- The free-running tail wheel of a robotic lawn mower; it follows two driven wheels over grass, soil and paving.
- Datum: the axle's middle. The ground is 40 mm below it.
- Two sealed 626 bearings (6 x 19 x 6 mm) carry it, with their outer faces 29 mm apart. Beyond each, a 4 mm spacer bears on the inner ring and keeps it from moving outward.
- Fork: legs 36 mm apart at the crown and 37.5 mm at the axle, crown 44 mm above the axle.
- Load: 40 N standing, 100 N when it strikes an edge. The mower turns on the spot, so the wheel is often scrubbed sideways.
- Always damp, often muddy.

Scrubbing on paving decides the material: PA6 wears slowly and needs no separate tyre. It is injection moulded, and the mould parts on the middle of the crown, so no slides are needed.

The wheel is 80 mm across and 30 mm wide, which leaves 3 mm to each fork leg at the crown. A broad wheel sinks less into wet lawn. The running face is nearly flat in the middle and falls 1.4 mm at its edges, so it digs in less when it turns on the spot.

The rim is up to 4 mm thick and stands on a 3 mm web. Even walls like these cool without deep sink marks. The hub has a 6 mm deep seat at each end, 0.08 mm tight on the bearing.

PA6 swells when wet, and the fit may ease. An inner shoulder and the spacers therefore keep the bearings in place endwise.

The part in CadQuery (millimetres):

```python
"""Caster wheel. The origin is the axle's middle, and z runs along the axle."""

import cadquery as cq

LEAD_IN = 0.4
PRESS = 0.08
CASTER_D = 80
CASTER_W = 30
CASTER_BEARING = (19, 6)
CASTER_HUB = 29


def outline(corners):
    """A flat sketch with the corners (x, y, radius)."""
    points = [(x, y) for x, y, _ in corners]
    sketch = cq.Sketch().polygon([*points, points[0]])
    for x, y, radius in corners:
        if radius:
            sketch = sketch.reset().vertices(cq.NearestToPointSelector((x, y, 0))).fillet(radius)
    return sketch.reset()


def turned(profile):
    """A body of revolution about z from its profile (radius, z)."""
    return cq.Workplane("XZ").placeSketch(outline(profile)).revolve(360, (0, 0, 0), (0, 1, 0))


r, w, hub, (bearing_d, bearing_w) = CASTER_D / 2, CASTER_W / 2, CASTER_HUB / 2, CASTER_BEARING
seat = (bearing_d - PRESS) / 2
half = [(r, 0, 0), (r - 0.3, w - 5, 20), (r - 1.4, w, 1), (r - 3.6, w, 0), (r - 4, 1.5, 1), (seat + 2.7, 1.5, 1), (seat + 2.4, hub, 0),
        (seat + LEAD_IN, hub, 0), (seat, hub - LEAD_IN, 0), (seat, hub - bearing_w, 0), (seat - 1, hub - bearing_w, 0)]
wheel = turned([*half, (seat - 1.15, 0, 0), *((a, -z, radius) for a, z, radius in reversed(half[1:]))])

result = wheel
```
